A small holder is needed for an inductive sensor that tells the controller where a sewing shaft stands.

The sensor is a threaded barrel, M8 x 1 and 45 mm long, with a lock nut 13 mm across flats. It points square at the shaft. Its target is a screw head that circles at 16.3 mm radius, 12.5 mm behind the front face of the motor's plate. The sensor's face must be set 0.5 mm clear of it and stay there.

That steel plate is 6.35 mm thick and square to the shaft, and its upright side edge is 36 mm from the shaft's axis. Behind the plate, a cover's wall comes out to 35.5 mm, with a notch for the sensor.

The shaft turns at 4,400 rpm, and the whole unit shakes. 200 a year.

With only 0.5 mm of gap, the holder must not move, and the sensor must be finely adjustable. I thread the holder itself M8 x 1: one turn moves the sensor 1 mm, and the nut then locks it from outside.

The lug is a piece of S235 plate, 22.5 x 20 mm, laser-cut and tapped. It is 6.35 mm thick, which gives six threads. It is welded flat against the side edge of the motor's plate, so there is no joint to work loose. There it also stays outside the cover's wall.

The hole is 12.5 mm from the end that lies flush with the plate's front face, which puts it in line with the target. The barrel then passes about 2 mm behind the plate. Around the hole, 10 mm to the free edges gives the lock nut a full seat.

CAD program (CadQuery, mm):

```python
"""Sensor lug. The origin is on the sensor's axis, in the face that is welded to the plate's side edge; x runs back from the plate, y up and z away from the shaft."""

import cadquery as cq

T6 = 6.35
SENSOR_D = 8
SEW_PULLEY_W = 20
SEW_HUB_L = 9
HOOK_REAR = 84
HOOK_BELT_U = 111
HOOK_SHAFT = (12, 121)

HOOK_FLAT = (HOOK_BELT_U - SEW_PULLEY_W / 2 - SEW_HUB_L, HOOK_SHAFT[1])
FLAG_U = HOOK_FLAT[0] + SEW_HUB_L / 2

x0, x1 = HOOK_REAR - FLAG_U, 10

result = (
    cq.Workplane("XY")
    .center((x0 + x1) / 2, 0)
    .rect(x1 - x0, 20)
    .extrude(T6)
    .edges("|Z")
    .fillet(2)
    .faces(">Z")
    .workplane(origin=(0, 0, 0))
    .hole(SENSOR_D)
)
```
